A beading machine's gear hood sits on a raised edge round the rear of the cabinet's deck. You have the two long sides of that edge, 120 pieces a year.

Datum: the deck's rear corner, on its top face. The piece starts there and runs 745 mm forward along the deck's edge, flush with it. Its top must lie 30 mm above the deck, level with the 2 mm side sheet that is welded to its outer face. At the corner it meets a cross member of 30 x 30 mm square tube, which runs along the deck's rear edge and is cut at 45 degrees. A bar for the hood's screws is welded on top.

Machinery and a hose's grommet on the deck leave 43 mm of width, measured from the edge. The load is half of a 23 kg hood. Oil and grease may drip on it, and it is painted with the cabinet.

The top has to be 30 mm above the deck, and 43 mm of width is free. Square tube of 30 x 30 x 3 mm gives that height straight from stock, with flat faces for the deck, the side sheet and the screw bar. Half a hood is only about 110 N, so the 3 mm wall is there for welding rather than for strength. S235 welds easily to the deck.

The piece is sawn 745 mm long. One end is mitred at 45 degrees to meet the cross member, so that the corner closes without an open tube end at the outside. The other end is cut square.

The section is symmetrical, so the same piece turned over serves the other side of the deck. It has no holes: the hood's threads are in the bar on top.

CAD program (CadQuery, mm):

```python
"""Side kerb. Origin in the middle of the tube's section, at the mitred rear end: 15 mm above the deck and 15 mm in from its edge.
z runs forward, and +x points to the middle of the deck.
"""

import cadquery as cq

BASE_L = 1200
TUBE, TUBE_WALL, TUBE_R = 30, 3, 4
KERB_X = 455  # from the deck's front end to the kerb's front end

length = BASE_L - KERB_X
bore = TUBE - 2 * TUBE_WALL

inside = (
    cq.Workplane("XY")
    .rect(bore, bore)
    .extrude(length)
    .edges("|Z")
    .fillet(TUBE_R - TUBE_WALL)
)

mitre = (
    cq.Workplane("XZ")
    .polyline([(-TUBE / 2, 0), (TUBE / 2, 0), (TUBE / 2, TUBE)])
    .close()
    .extrude(TUBE, both=True)
)

result = (
    cq.Workplane("XY")
    .rect(TUBE, TUBE)
    .extrude(length)
    .edges("|Z")
    .fillet(TUBE_R)
    .cut(inside)
    .cut(mitre)
)
```
